Inside a robot joint, a strain wave gear's cup drives an output flange. The disc asked for here sits between them. It clamps the output bearing's inner ring and gives the cup a true seat.

Neighbours on the joint's axis:
- Bearing inner ring, 70 mm bore, with a shim 70.2 to 78 mm across on its face. The shim stands 0.03 mm proud of the flange's end.
- Cup: its 52 mm boss seats 4.0 mm beyond the shim. Outside the boss the thin diaphragm starts 0.4 mm further back and must never be touched.
- Flange pilot, 25.96 mm across, passes through and centres everything.
- Eight M8 screws, class 12.9, 28 kN each, on a 40 mm circle, run through cup and disc into the flange.

Torque passed on: 484 N·m peak. The bearing's outer ring starts at 84.5 mm and turns relative to the disc. 450 a year.

Torque passes by friction, so the disc must stay flat under the screws: 8 × 28,000 × 0.15 × 0.020 = 672 N·m, above the 484 needed. I turn it from 42CrMo4. Aluminium would be a third as stiff, and the rim has to reach from the screw circle out to the bearing and still press there.

The rim is 78 mm across, the shim's full width, and stays 3 mm inside the outer ring. Its face meets the shim before it meets the flange, so tightening bends it by 0.03 mm and clamps the ring.

Toward the cup, only a 52 mm boss stands at the full 4.0 mm thickness. The rim is cut back 0.7 mm, which leaves 1.1 mm to the diaphragm. The 26 mm bore slides on the pilot, and the eight holes are 9 mm, so the pilot alone centres the disc.

The part in CadQuery (millimetres):

```python
"""Large clamp disc. z runs toward the cup: the disc meets the shim at z = 13.2 and the cup's boss at z = 17.2."""

import cadquery as cq

NIP, BEARING_SHIM = 0.03, 0.2  # each ring of an output bearing stands proud of its seat, on a shim chosen to suit its measured width

# z runs along the joint's axis, from the output face of its housing inward.
roller = (70, 100, 13)
spline_z, cup_depth = 41, 23.8
boss_d, boss_bore, boss_pcd, boss_screw = 52, 26, 40, (8, 25)
roller_seat = roller[2] + BEARING_SHIM - NIP
cup_z = spline_z - cup_depth
CLEAR = {2: 2.4, 3: 3.4, 4: 4.5, 5: 5.5, 6: 6.6, 8: 9, 10: 11}

face = roller_seat + NIP
disc = (
    cq.Workplane("XY", origin=(0, 0, face))
    .circle((roller[0] + 8) / 2)
    .extrude(cup_z - 0.7 - face)
    .faces("<Z").edges().chamfer(0.3)
    .faces(">Z").workplane()
    .circle(boss_d / 2)
    .extrude(0.7)
    .faces(">Z").workplane()
    .hole(boss_bore)
    .faces("<Z").edges(cq.selectors.RadiusNthSelector(0)).chamfer(0.5)
    .faces(">Z").workplane()
    .polarArray(boss_pcd / 2, 180 / 8, 360, 8)
    .hole(CLEAR[boss_screw[0]])
)

result = disc
```
